Front end of a 750 W servo motor: it bolts the motor to a machine and holds the main bearing. Datum: mounting face and axis; sizes run rearward, angles anticlockwise seen from behind, 90° up.

- Machine: 80 mm square flange, pilot 70 h7 × 3 forward, four M6 on a 90 mm circle at 45°, heads 10 mm wide behind the flange.
- Bearing 47 × 14, from 7 to 21. A flat plate, 66 across, with three M3 holes on a 56 circle from 30°, must clamp its outer ring at any width in tolerance.
- Frame: 79 mm square section starting at 15, bore 73; its corners are notched to 25 mm from the centre lines, inside radius 9, to let the M6 screws in from behind. Four M4 bolts at radius 40.6, from 30°, reach forward to 6.7. O-ring 70 × 1.5 between.
- Seal cover: flange 65.6 across, seated at 4.2, pilot 40.95; three M3 on a 56 circle from 90°. Its gasket, 48 × 41.5 × 1, is pressed to 0.8.
- Loads: 602 N radial and 207 N axial at the bearing; 7.1 N m.
- IP55; 20,000 a year.

Bearing, pilot and frame register must share one axis, and many screws meet in little depth. I die cast the bracket in A380 and turn it from both sides.

The bearing seat is 47.02 mm and takes retaining compound. It ends at 20.8, so the bearing stands 0.2 proud and the plate presses on the ring, not on the bracket.

Behind the seal cover the casting is cored into six pockets. The six ribs between them take the M3 threads, alternately from front and rear, so every thread ends blind.

The flange is 8 mm thick. The M4 threads run 9.6 mm in from the frame's face, which gives the bolts 8.3 mm of grip, two diameters, and still leaves over 3 mm of metal to the mounting face.

The spigot's groove is 1.2 mm deep and squeezes the 1.5 mm cord by about 0.3. A recess 0.8 mm deep holds the gasket, so the seal cover seats metal on metal.

The model, in FreeCAD:

```python
"""Front bracket."""

import math

import FreeCAD as App
import Part
from FreeCAD import Vector

FLANGE, FLANGE_T, FLANGE_R = 80, 8, 7
BOLT_PCD, BOLT_HOLE = 90, 7
PILOT_D, PILOT_ID, PILOT_H = 70, 66.5, 3
PILOT_UNDER = 0.015
BODY, RELIEF, RELIEF_R, EDGE_R = 79, 25, 9, 2
FRAME_AT = 15
LOBE_R, COVER_SCREW_ANGLE = 40.25, 60
TIE_R = 40.6
TIE_ANGLE = 30
STOCK = 0.5
DRAFT_OUT = 1.5
DRAFT_IN = 3
SPIGOT_D = 73
SPIGOT_ID = 67
SLIP = 0.05
GROOVE_W = 2
GROOVE_DEPTH = 1.2
GROOVE_LAND = 1.6
LEAD_IN, GLUE = 0.5, 0.02  # GLUE: the play of a seat that takes retaining compound
PITCH = {2: 0.4, 2.5: 0.45, 3: 0.5, 4: 0.7}
FRONT_BEARING = (20, 47, 14, 28.6)
FRONT_BEARING_AT = 7
PLATE_AT = FRONT_BEARING_AT + FRONT_BEARING[2]
PLATE_SCREW_ANGLE = 30
ABUTMENT_D = 41
NIP = 0.2  # the front bearing stands proud of its seat, so the plate clamps its ring at any width that ISO 492 allows
RECESS_AT, FRONT_WALL, FRONT_HUB_D, FRONT_RIB, FRONT_RIB_TIP = 5, 3, 53, 6, 1
FRONT_END_AT = PLATE_AT - NIP
CORE_R, CORE_ANGLE = 39, 21  # cored holes beside the lobes
SCREW_R, SEAL_SCREW_ANGLE = 28, 90
GASKET_FITTED = 0.8
GASKET_ROOM = 51
SEAL_COVER_AT = RECESS_AT - GASKET_FITTED
ORIGIN, Z_AXIS = Vector(0, 0, 0), Vector(0, 0, 1)


def polar(radius, angle):
    return radius * math.cos(math.radians(angle)), radius * math.sin(math.radians(angle))


def lobes(angle, radius=LOBE_R):
    return [polar(radius, angle + 90 * k) for k in range(4)]


def lean(height, angle):
    """How far a drafted wall moves over its height."""
    return height * math.tan(math.radians(angle))


def turned(*points):
    """A round piece, from the (diameter, z) corners of its half section."""
    corners = [Vector(d / 2, 0, z) for d, z in points]
    section = Part.Face(Part.makePolygon(corners + corners[:1]))
    return section.revolve(ORIGIN, Z_AXIS, 360)


def tap_drill_depth(size, depth):
    """Depth of the drill's full diameter under a blind thread."""
    return depth + 1.6 * PITCH[size]


def tapped(size, depth):
    """A blind tapped hole from z = 0 down, with the drill's point."""
    core, drilled = size - PITCH[size], tap_drill_depth(size, depth)
    return turned((0, 0), (size, 0), (size, -depth), (core, -depth), (core, -drilled), (0, -drilled - lean(core / 2, 20)))


def spigot(diameter, root, end):
    """Corners of a spigot from its root to its end, with O-ring groove and lead-in."""
    way, d, floor = math.copysign(1, end - root), diameter - SLIP, diameter - 2 * GROOVE_DEPTH
    near, far = end - way * (GROOVE_LAND + GROOVE_W), end - way * GROOVE_LAND
    return [(d, root), (d, near), (floor, near), (floor, far), (d, far), (d, end - way * LEAD_IN), (d - 2 * LEAD_IN, end)]


def rounded_outline(corners, z):
    """A closed wire at height z, from right-angled (x, y, radius) corners."""
    points = [Vector(x, y, z) for x, y, _ in corners]
    arcs = []
    for k, (_, _, radius) in enumerate(corners):
        corner = points[k]
        back = (points[k - 1] - corner).normalize()
        ahead = (points[(k + 1) % len(points)] - corner).normalize()
        middle = corner + (back + ahead) * (radius * (1 - math.sqrt(0.5)))
        arcs.append((corner + back * radius, middle, corner + ahead * radius))
    edges = []
    for arc, following in zip(arcs, arcs[1:] + arcs[:1]):
        edges.append(Part.Arc(*arc).toShape())
        edges.append(Part.LineSegment(arc[2], following[0]).toShape())
    return Part.Wire(edges)


def flange_outline(z, inset=0.0):
    side, r = FLANGE / 2 - inset, FLANGE_R - inset
    return rounded_outline([(side, -side, r), (side, side, r), (-side, side, r), (-side, -side, r)], z)


def body_outline(z, grow=0.0):
    side, arm = BODY / 2 + grow, RELIEF + grow
    relief, edge = RELIEF_R - grow, EDGE_R + grow
    return rounded_outline([
        (side, -arm, edge), (side, arm, edge), (arm, arm, relief),
        (arm, side, edge), (-arm, side, edge), (-arm, arm, relief),
        (-side, arm, edge), (-side, -arm, edge), (-arm, -arm, relief),
        (-arm, -side, edge), (arm, -side, edge), (arm, -arm, relief),
    ], z)


def body_block(start, end, angle, grow=0.0):
    """A length of the body's section, drafted from start toward end."""
    shrink = lean(abs(end - start), angle)
    return Part.makeLoft([body_outline(start, grow), body_outline(end, grow - shrink)], True, True)


def pocket_outline(z, inset=0.0):
    """The pocket on the +x side, between the ribs at -30 and 30 degrees."""
    corner_r = 1.5
    r = corner_r - inset
    slope = math.atan2(FRONT_RIB - FRONT_RIB_TIP / 2, 12)
    # distance of the rib's side from the axis, and the direction square to it
    reach = (SCREW_R + 6) * math.sin(slope) + FRONT_RIB_TIP / 2 * math.cos(slope)
    side = 30 + math.degrees(slope) + 90
    # centres of the corner radii
    inner_r, outer_r = FRONT_HUB_D / 2 + corner_r, SPIGOT_ID / 2 - corner_r
    inner_a, outer_a = [side - 180 + math.degrees(math.acos((reach + corner_r) / radius)) for radius in (inner_r, outer_r)]
    inner, outer = Vector(*polar(inner_r, inner_a), z), Vector(*polar(outer_r, outer_a), z)

    def on_corner(centre, angle):
        return centre + Vector(*polar(r, angle), 0)

    upper = [on_corner(inner, inner_a + 180), on_corner(inner, (inner_a + 180 + side) / 2), on_corner(inner, side),
             on_corner(outer, side), on_corner(outer, (side + outer_a) / 2), on_corner(outer, outer_a)]
    lower = [Vector(p.x, -p.y, p.z) for p in reversed(upper)]
    curves = []
    for points, middle, following in ((upper, outer_r + r, lower), (lower, inner_r - r, upper)):
        curves += [Part.Arc(*points[:3]), Part.LineSegment(points[2], points[3]), Part.Arc(*points[3:]),
                   Part.Arc(points[5], Vector(middle, 0, z), following[0])]
    return Part.Wire([c.toShape() for c in curves])


def front_bracket_casting():
    """As it leaves the die, which parts at the mounting face."""
    floor, seat = RECESS_AT + FRONT_WALL, FRONT_BEARING[1] - 2 * STOCK
    flange = Part.makeLoft([flange_outline(-STOCK), flange_outline(FLANGE_T, lean(FLANGE_T + STOCK, DRAFT_OUT))], True, True)
    body = body_block(FLANGE_T, FRAME_AT + STOCK, DRAFT_OUT, grow=0.2)
    hub = turned((0, -PILOT_H - STOCK), (PILOT_D + 1, -PILOT_H - STOCK), (PILOT_D + 1.3, 0), (SPIGOT_D + 1.4, FRAME_AT), (SPIGOT_D + 1, FRONT_END_AT + STOCK), (0, FRONT_END_AT + STOCK))
    casting = flange.fuse(body).fuse(hub).removeSplitter()
    # recess for the seal cover, and the cored bearing seat
    casting = casting.cut(turned(
        (0, -PILOT_H - STOCK), (PILOT_ID - 0.6, -PILOT_H - STOCK), (PILOT_ID - 1.4, SEAL_COVER_AT - STOCK), (GASKET_ROOM - 1, SEAL_COVER_AT - STOCK), (GASKET_ROOM - 2, RECESS_AT - STOCK),
        (ABUTMENT_D - 1, RECESS_AT - STOCK), (ABUTMENT_D - 1.3, FRONT_BEARING_AT + STOCK), (seat - 0.8, FRONT_BEARING_AT + STOCK), (seat + 0.4, FRONT_END_AT + STOCK), (0, FRONT_END_AT + STOCK)))
    # six pockets between the ribs that take the screws
    top = FRONT_END_AT + STOCK
    pocket = Part.makeLoft([pocket_outline(floor, lean(top - floor, DRAFT_IN)), pocket_outline(top)], True, True)
    pocket = pocket.makeFillet(0.6, [e for e in pocket.Edges if abs(e.CenterOfMass.z - floor) < 0.01])
    casting = casting.cut([pocket.rotated(ORIGIN, Z_AXIS, 60 * k) for k in range(6)])
    cores = [Part.makeCone(2.8, 3.2, FLANGE_T + STOCK, Vector(x, y, -STOCK)) for x, y in lobes(45, BOLT_PCD / 2)]
    # the lobes are cored
    for x, y in lobes(COVER_SCREW_ANGLE):
        cores.append(Part.makeCone(1.9, 2.5, 13, Vector(x, y, FRAME_AT + STOCK - 13)))
    for x, y in lobes(TIE_ANGLE, TIE_R) + lobes(CORE_ANGLE, CORE_R) + lobes(-CORE_ANGLE, CORE_R):
        cores.append(Part.makeCone(1.25, 1.6, 10.5, Vector(x, y, FRAME_AT + STOCK - 10.5)))
    return casting.cut(cores)


FRONT_FACE = [(2 * FLANGE, 0), (PILOT_D - PILOT_UNDER, 0), (PILOT_D - PILOT_UNDER, 0.3 - PILOT_H), (PILOT_D - 0.6, -PILOT_H), (PILOT_ID, -PILOT_H)]
FRONT_RECESS = [(PILOT_ID, SEAL_COVER_AT), (GASKET_ROOM, SEAL_COVER_AT), (GASKET_ROOM, RECESS_AT)]
FRONT_BORE = [(ABUTMENT_D + 2 * LEAD_IN, RECESS_AT), (ABUTMENT_D, RECESS_AT + LEAD_IN), (ABUTMENT_D, FRONT_BEARING_AT),
              (FRONT_BEARING[1] + GLUE, FRONT_BEARING_AT), (FRONT_BEARING[1] + GLUE, FRONT_END_AT - LEAD_IN), (FRONT_BEARING[1] + 2 * LEAD_IN, FRONT_END_AT)]
FRONT_THREADS = [(4, TIE_R, 4, TIE_ANGLE, FRAME_AT, 9.6), (3, SCREW_R, 3, PLATE_SCREW_ANGLE, FRONT_END_AT, 7), (3, SCREW_R, 3, SEAL_SCREW_ANGLE, SEAL_COVER_AT, -7)]  # size, radius, count, angle, mouth, depth

bracket = front_bracket_casting()
bracket = bracket.common(turned(*FRONT_FACE, *FRONT_RECESS, *FRONT_BORE, *spigot(SPIGOT_D, FRAME_AT, FRONT_END_AT)[::-1], (2 * FLANGE, FRAME_AT)))
holes = [Part.makeCylinder(BOLT_HOLE / 2, FLANGE_T + 2, Vector(x, y, -1)) for x, y in lobes(45, BOLT_PCD / 2)]
for size, radius, count, angle, mouth, depth in FRONT_THREADS:
    turn = App.Rotation(Vector(1, 0, 0), 180 * (depth < 0))
    for k in range(count):
        hole = tapped(size, abs(depth))
        hole.Placement = App.Placement(Vector(*polar(radius, angle + 360 / count * k), mouth), turn)
        holes.append(hole)
bracket = bracket.cut(holes).removeSplitter()

result = bracket
Part.show(result)
```
